In a robot's wrist a small pinion drives the hollow input shaft of the last reducer. We need the gear on that shaft, 300 a year.

The shaft's end face is zero, and distances run away from the reducer. The shaft is 84 mm outside and stands 4 mm out of the reducer; it has six M5 threads on a 70 mm circle. The pinion has 18 teeth of module 1.5 at 20°. Its axis is 66 mm away and its teeth lie between 3 and 19 mm. The housing's floor is at 23 mm, and nothing that turns may touch it. A tube of 50 mm for the tool's hoses runs through the centre at another speed.

Torque on the gear peaks at 78 N m in both directions, at up to 890 rpm. The room is greased and sealed.

Depth is short here: 23 mm from the shaft to the floor. The gear is 18 mm thick above the shaft's face. An M5 head standing on it would be 5 mm high and touch the floor, so the six screw heads are sunk 6 mm. That leaves 5 mm free and still 12 mm of steel under each head.

The centre distance fixes the teeth: 2 × 66 / 1.5 - 18 = 70, with tips at 108 mm. They run from 4 to 18 mm, inside the pinion's band. Tooth force is 78 / 0.0525 = 1.5 kN, reversing, on 14 mm of width. I use 16MnCr5, turned from a ring, hobbed and case-hardened.

A rim reaching 2.5 mm over the shaft centres the gear on its 84 mm outside; this seat is ground after hardening. The 54 mm bore clears the hose tube by 2 mm all round.

CAD program (build123d, mm):

```python
"""Wheel 6."""

import math
from typing import NamedTuple
from build123d import *

X, Y, Z = Vector(1, 0, 0), Vector(0, 1, 0), Vector(0, 0, 1)
AXES = {"X": X, "Y": Y, "Z": Z}
UP = (Align.CENTER, Align.CENTER, Align.MIN)
CUT = Mode.SUBTRACT
CLEAR = {3: 3.4, 4: 4.5, 5: 5.5, 6: 6.6, 8: 9, 10: 11, 12: 13.5, 16: 17.5, 20: 22}
SINK = {5: 10, 6: 11, 8: 15, 10: 18, 12: 20, 16: 25}
DRILL_POINT = 140
STOCK = 3  # machining stock on castings
EDGE = 0.5  # lead-in chamfer on turned pieces
PLAY = 0.04
LEAD_IN, LEAD_ANGLE = 1.5, 20  # the cone at the mouth of a bore that an O-ring enters, ISO 3601-2


class Holes(NamedTuple):
    """Like holes, entered from the side that way points to. A counterbore (diameter, height) stands on each point."""
    way: Vector
    points: list
    d: float
    depth: float
    kind: str = "drill"
    through: bool = False
    sink: tuple = ()
    pitch: float = 0


class Seat(NamedTuple):
    """A round machined face at `at`, cleared to diameter d for high above it. Within inner there is no metal to cut.

    A bore that an O-ring enters has a lead-in; mouth is the coordinate, on the bore's axis, of the face where it starts.
    """
    way: Vector
    at: tuple
    d: float
    high: float
    inner: float = 0
    cored: bool = True
    fit: bool = False
    mouth: float | None = None

    @property
    def deep(self):
        return self.mouth * sum(self.way) - Vector(self.at).dot(self.way)


class Flat(NamedTuple):
    """An oblong machined face about `at`, cleared for high above it."""
    way: Vector
    at: tuple
    size: tuple
    high: float = 2 * STOCK
    corner: float = 10
    cored: bool = False


class Turned(NamedTuple):
    """A turned body along z. Each step is (diameter, from, to), or (diameter, from, to, diameter at to) on a cone."""
    outside: list
    inside: list = []


def frame(at, way, toward=None):
    return Plane(at, x_dir=toward or (Y if abs(way.X) > 0.9 else X - way * way.X), z_dir=way)


def polar(r, angle):
    return r * math.cos(math.radians(angle)), r * math.sin(math.radians(angle))


def spaced(count, first=None):
    return [360 / count * k + (180 / count if first is None else first) for k in range(count)]


def circle(at, axis, d, angles):
    """Points on a bolt circle about an axis."""
    u, v = {"X": (Y, Z), "Y": (X, Z), "Z": (X, Y)}[axis]
    return [Vector(at) + u * polar(d / 2, a)[0] + v * polar(d / 2, a)[1] for a in angles]


def cleared(way, points, m, depth, sunk=0):
    return Holes(way, [Vector(p) for p in points], CLEAR[m], depth, "drill", True, (SINK[m], sunk) if sunk else ())


class Reducer(NamedTuple):
    """RV-type cycloidal reducer: the carrier's face at z = 0, the input toward +z."""
    torque: float  # N m, rated
    ratio: float
    length: float
    body: float
    flange: tuple  # diameter, from, to
    case_screws: tuple  # circle, count, thread
    carrier: float
    out_screws: tuple  # circle, count, thread
    feed: tuple  # the input's outside, bore, from, to
    feed_screws: tuple  # circle, count, thread; none on a keyed input
    race: float
    face_ring: float  # middle of the O-ring in the carrier's face
    kg: float

    @property
    def name(self):
        return "hollow " * bool(self.feed_screws) + f"cycloidal reducer, {self.torque} N m, {self.ratio}:1, with main bearings"


RV6 = Reducer(600, 19, 58, 182, (222, 3, 50), (206, 12, 6), 156, (130, 8, 8), (84, 56, 4, 62), (70, 6, 5), 10, 103, 12)
GEARS_6 = (1.5, 18, 70)
BACKLASH = 0.06  # of the module, off each gear's tooth; the flanks are hobbed and hardened but not ground


def tips(module, teeth):
    return module * (teeth + 2)


def feed_points(rv, z):
    return circle((0, 0, z), "Z", rv.feed_screws[0], spaced(rv.feed_screws[1]))


WHEEL_6 = Turned([(92, -2.5, 4), (tips(GEARS_6[0], GEARS_6[2]), 4, 18)], [(RV6.feed[0] + PLAY, -2.5, 0), (54, 0, 18)])
WHEEL_6_HOLES = cleared(Z, feed_points(RV6, 12), 5, 12, 6)


def outline(points):
    """A polygon; a third number rounds that corner."""
    with BuildSketch() as sketch:
        corners = [tuple(p[:2]) for p in points]
        turning = sum(a[0] * b[1] - a[1] * b[0] for a, b in zip(corners, corners[1:] + corners[:1]))
        Polygon(*(corners if turning > 0 else corners[::-1]), align=None)
        for p in points:
            if len(p) > 2:
                fillet(sketch.vertices().sort_by_distance((p[0], p[1], 0))[0], p[2])
    return sketch.sketch


def oblong(at, width, height, corner=0):
    with BuildSketch() as sketch:
        with Locations(tuple(at)):
            RectangleRounded(width, height, corner) if corner else Rectangle(width, height)
    return sketch.sketch


def across(axis, at):
    return {"X": Plane.YZ.offset(at), "Y": Plane.XZ.offset(-at), "Z": Plane.XY.offset(at)}[axis]


def slab(sketch, axis, start, end, mode=Mode.ADD):
    """Extrudes a sketch along an axis; it is drawn in (y, z), (x, z) or (x, y)."""
    extrude(across(axis, min(start, end)) * sketch, amount=abs(end - start), dir=AXES[axis], mode=mode)


def boss(at, way, d, length, mode=Mode.ADD):
    with Locations(*[frame(p, way) for p in (at if isinstance(at, list) else [at])]):
        Cylinder(d / 2, length, align=UP, mode=mode)


def spun(section, mode=Mode.ADD, plane=Plane.XY):
    """Revolves a section of (radius, z) points about the plane's normal."""
    revolve(plane * (Plane.XZ * outline(section)), Axis(plane.origin, plane.z_dir), mode=mode)


def drilled_depth(holes):
    """How deep the drill's full diameter goes."""
    return holes.depth + (1 if holes.through else {"tap": 3 * holes.pitch, "ream": 2, "drill": 0}[holes.kind])


def drill_size(holes):
    return {"tap": round(round((holes.d - holes.pitch) * 20) / 20, 2), "ream": holes.d - 0.3, "drill": holes.d}[holes.kind]


def cutter(feature, stock=0):
    """The metal that a machined feature takes away, less the stock that the casting keeps on it."""
    with BuildPart() as metal:
        if isinstance(feature, Seat):
            boss((0, 0, stock), Z, feature.d - 2 * stock, feature.high)
            if feature.fit == "boss":
                boss((0, 0, -1), Z, feature.inner, feature.high + 2, CUT)
            if feature.mouth is not None and not stock:
                r, foot, top = feature.d / 2, feature.deep - LEAD_IN, feature.deep + 1
                spun([(0, foot), (r, foot), (r + (top - foot) * math.tan(math.radians(LEAD_ANGLE)), top), (0, top)])
        elif isinstance(feature, Flat):
            slab(oblong((0, 0), feature.size[0] - 2 * stock, feature.size[1] - 2 * stock, feature.corner), "Z", stock, stock + feature.high)
        else:
            r, core, deep = feature.d / 2, drill_size(feature) / 2, drilled_depth(feature)
            mouth = [(0, feature.sink[1]), (feature.sink[0] / 2, feature.sink[1]), (feature.sink[0] / 2, 0), (r, 0)] if feature.sink else [(0, 1), (r, 1)]
            if feature.through:
                spun([*mouth, (r, -deep), (0, -deep)])
            else:
                step = [(r, -feature.depth), (core, -feature.depth)] if core < r else []
                spun([*mouth, *step, (core, -deep), (0, -deep - core / math.tan(math.radians(DRILL_POINT / 2)))])
    return [frame(p, feature.way).location * metal.part for p in (feature.points if isinstance(feature, Holes) else [feature.at])]


def machine(*features):
    for feature in features:
        if not isinstance(feature, Holes):
            add(cutter(feature), mode=CUT)
    holes = [metal for feature in features if isinstance(feature, Holes) for metal in cutter(feature)]
    if holes:
        add(holes, mode=CUT)


def contour(steps, side):
    """The (radius, z) points of a turned outside (side 1) or bore (side -1), with a lead-in on each standing edge."""
    points = []
    for k, (d, start, end, *cone) in enumerate(steps):
        first, last = d / 2, (cone[0] if cone else d) / 2
        before = side * (first - (steps[k - 1][3] if len(steps[k - 1]) > 3 else steps[k - 1][0]) / 2) if k else 1
        after = side * (last - steps[k + 1][0] / 2) if k + 1 < len(steps) else 1
        points += [(first - side * EDGE, start), (first, start + EDGE)] if before >= 1 and not cone else [(first, start)]
        points += [(last, end - EDGE), (last - side * EDGE, end)] if after >= 1 and not cone else [(last, end)]
    return points


def turned(body):
    start, end = body.outside[0][1], body.outside[-1][2]
    spun(contour(body.outside, 1) + (contour(body.inside, -1)[::-1] or [(0, end), (0, start)]))


def flank(module, teeth, count=5):
    """(radius, half the tooth's angle) along an involute flank of 20 degrees, from root to tip."""
    pitch, involute = module * teeth / 2, lambda a: math.tan(a) - a
    base, root, tip = pitch * math.cos(math.radians(20)), pitch - 1.25 * module, pitch + module
    half = (math.pi / 2 - BACKLASH) * module / (2 * pitch) + involute(math.radians(20))
    low = max(base, root)
    points = [(r := low + (tip - low) * (k / (count - 1)) ** 1.5, math.degrees(half - involute(math.acos(min(base / r, 1))))) for k in range(count)]
    return [(root, points[0][1])] * (root < base) + points


def gear_outline(module, teeth):
    points = flank(module, teeth)
    with BuildSketch() as sketch:
        with BuildLine():
            for at in spaced(teeth, 0):
                for s in (-1, 1):
                    side = [polar(r, at + s * a) for r, a in points]
                    Spline(*side[-5:])
                    if len(side) > 5:
                        Line(*side[:2])
                (root, wide), (tip, narrow) = points[0], points[-1]
                ThreePointArc(polar(tip, at - narrow), polar(tip, at), polar(tip, at + narrow))
                ThreePointArc(polar(root, at + wide), polar(root, at + 180 / teeth), polar(root, at + 360 / teeth - wide))
        make_face()
    return sketch.sketch


def cut_teeth(module, teeth, start, end):
    with BuildSketch() as gaps:
        Circle(tips(module, teeth) / 2 + 2)
        add(gear_outline(module, teeth), mode=CUT)
    slab(gaps.sketch, "Z", start, end, CUT)


body = WHEEL_6
gears = GEARS_6
holes = WHEEL_6_HOLES

with BuildPart() as wheel:
    turned(body)
    cut_teeth(gears[0], gears[2], *body.outside[-1][1:])
    machine(holes)

result = wheel.part
```
